On a laser cutting machine, a gantry runs on a rail along each side of a welded steel bed. This part carries the first 720 mm of the left rail, and a short rack beside it.

Datum: the rail's middle line, at half of the 720 mm; z = 0 is the plane on which rail and rack stand; x points to the machine's middle.

- Rail: 28 wide, runs the full length; M8 screws every 80 mm from y = -320 to 320, reaching 16 deep.
- Rack: 24 x 24 x 500, back at x = 41, teeth toward +x; M6 screws at x = 49, y = -77.5, 47.5, 172.5 and 297.5, reaching 18 deep.
- The pinion turns 2 mm above z = 0, from x = 61 toward +x.
- The rail's carriages run 6 mm above z = 0, from x = -30 to 30.
- Below: a steel tube with 8 mm wall, top at z = -25, from x = -61 to 189.
- Already welded on the tube: a lug for the side cover, x = -55 to -35, y = 183 to 283, and a block for the gantry's buffer, x = 77 to 127, y = -339 to -299.
- Loads: 1.5 kN down; 3.2 kN along the rack.
- Rail and rack must stay parallel without adjustment.
- 60 a year.

Rail and rack need one straight, common reference, and the tube's wall is too thin for the threads. So this is a thick S235 bar, welded to the tube and milled afterwards, when welding can no longer warp it.

The bar fills the 25 mm between tube and rail, which gives the M8 screws their 16 mm of thread and the M6 screws their 18. All holes are tapped right through.

A rib 4 mm high stands between x = 14 and 41, and clears the carriages by 2 mm. The rail's side bears on one flank and the rack's back on the other. Both flanks are cut in one set-up, so they are parallel as machined. The rib also backs the rack against the tooth forces that push it away from the pinion.

The bar spans x = -33 to 72. That supports the whole rack, which ends at 65, and leaves 28 mm of tube outside for a weld. This weld stops for the 100 mm beside the cover's lug, which is only 2 mm away, and the inner one for the 40 mm beside the buffer's block, 5 mm away. Beyond the rib nothing rises over z = 0, so the pinion keeps its 2 mm.

The model, in CadQuery:

```python
"""Short seat left."""

import cadquery as cq

UPPER_Z = 485
UPPER_H = 150
UPPER_TOP = UPPER_Z + UPPER_H
RAILS = {30: (28, 26, 20.5, 80, 8, 14, 12), 25: (23, 22, 16.6, 60, 6, 11, 9), 15: (15, 15, 11, 60, 4, 7.5, 5.3)}
RACK_L = 1000
RACK_HOLES = 125
RACK_SCREW_Y = 8
SEAT_Z = 660
SEAT_T, SEAT_RIB_H, SEAT_IN, SEAT_OUT = SEAT_Z - UPPER_TOP, 4, -72, 33
RACK_BACK = -41  # from the rail's middle
SEAT_SHORT = 720


def row(count, pitch, middle=0):
    return [middle + pitch * (k - (count - 1) / 2) for k in range(count)]


def rail_holes(size, length):
    return row(round(length / RAILS[size][3]), RAILS[size][3])


def rack_holes(length):
    return row(round(length / RACK_HOLES), RACK_HOLES)


def seat(length, rack_ys):
    """The right guideway's seat: rail and rack bear on the two sides of its rib."""
    rib = -RAILS[30][0] / 2
    return (
        cq.Workplane("XZ")
        .polyline([(SEAT_IN, -SEAT_T), (SEAT_OUT, -SEAT_T), (SEAT_OUT, 0), (rib, 0), (rib, SEAT_RIB_H), (RACK_BACK, SEAT_RIB_H), (RACK_BACK, 0), (SEAT_IN, 0)])
        .close()
        .extrude(length / 2, both=True)
        .copyWorkplane(cq.Workplane("XY"))
        .pushPoints([(0, y) for y in rail_holes(30, length)])
        .hole(8, SEAT_T)
        .pushPoints([(RACK_BACK - RACK_SCREW_Y, y) for y in rack_ys])
        .hole(6, SEAT_T)
    )


def make_short_seat_right():
    return seat(SEAT_SHORT, [y + SEAT_SHORT / 2 - RACK_L / 4 for y in rack_holes(RACK_L / 2)])


def make_short_seat_left():
    return make_short_seat_right().mirror("YZ")


result = make_short_seat_left()
```
